A carbon lift rotor is screwed directly to its motor. Something must spread the pressure of the screws over the rotor's hub, because carbon laminate crushes under small heads.

- Hub: flat face 54 mm across, 16 mm thick, with a 10 mm centre hole
- Screws: four M5 button heads, 9.5 mm across and 30 mm long, on a 30 mm circle round the hub's axis
- The motor's threads are 13 mm deep and need at least 8 mm of engagement
- Thrust: 400 N, which on half of the rotors pulls the hub off the motor
- Torque: 17 N m at peak, to be held by friction under the hub
- Must run true at 4,700 rpm
- Rain and sun
- Quantity: 320 a year

Friction sets the clamping force. 17 N m on a 15 mm radius is 283 N at each screw; at a friction of 0.15 that needs 1.9 kN, and thrust adds 0.1 kN. Heads alone would press on the carbon with about 42 MPa. Under a 44 mm disc the same force spreads over 1,350 mm², about 6 MPa.

The disc is 4 mm thick, stiff enough in 6061 to carry the load beyond the heads, with 2 mm of rim outside them. It leaves 30 − 16 − 4 = 10 mm of screw in the motor, which meets the 8 mm asked for.

It is a flat, round part with all its holes in one direction, so it is laser-cut and painted. Round the four screw holes both faces are masked, 10 mm across: paint creeps under the heads, and 2 kN stretches the screws by only about 0.014 mm, so they would soon lose their clamping force. Four 5.5 mm holes and the 10 mm centre hole follow the hub. Being symmetrical and masked on both faces, it fits either way up. The play of its screw holes lets it sit 0.25 mm off centre, which at 14.5 g and 4,700 rpm pulls with 0.9 N; a pin through its centre hole into the hub's keeps it true while the screws are tightened.

The model, in build123d:

```python
"""Rotor clamp."""

import math
from build123d import *

CLEAR = {3: 3.4, 4: 4.5, 5: 5.5, 6: 6.6, 8: 9}
ROTOR_BOLTS = 15
CLAMP = (44, 4)


def sin(degrees):
    return math.sin(math.radians(degrees))


def cos(degrees):
    return math.cos(math.radians(degrees))


def circle_of(radius, count, start=0):
    return [(radius * cos(start + 360 * k / count), radius * sin(start + 360 * k / count)) for k in range(count)]


def cut_circles(places, d):
    """Round holes, as faces to cut from a sketch."""
    return [Face(Wire.make_circle(d / 2)).moved(Pos(*p)) for p in places]


outline = Face(Wire.make_circle(CLAMP[0] / 2))
cuts = [*cut_circles(circle_of(ROTOR_BOLTS, 4, 45), CLEAR[5]), *cut_circles([(0, 0)], 10)]
thick = CLAMP[1]

with BuildPart() as plate:
    with BuildSketch():
        add(outline)
        for cut in cuts:
            add(cut, mode=Mode.SUBTRACT)
    extrude(amount=thick, dir=(0, 0, 1))

result = plate.part
```
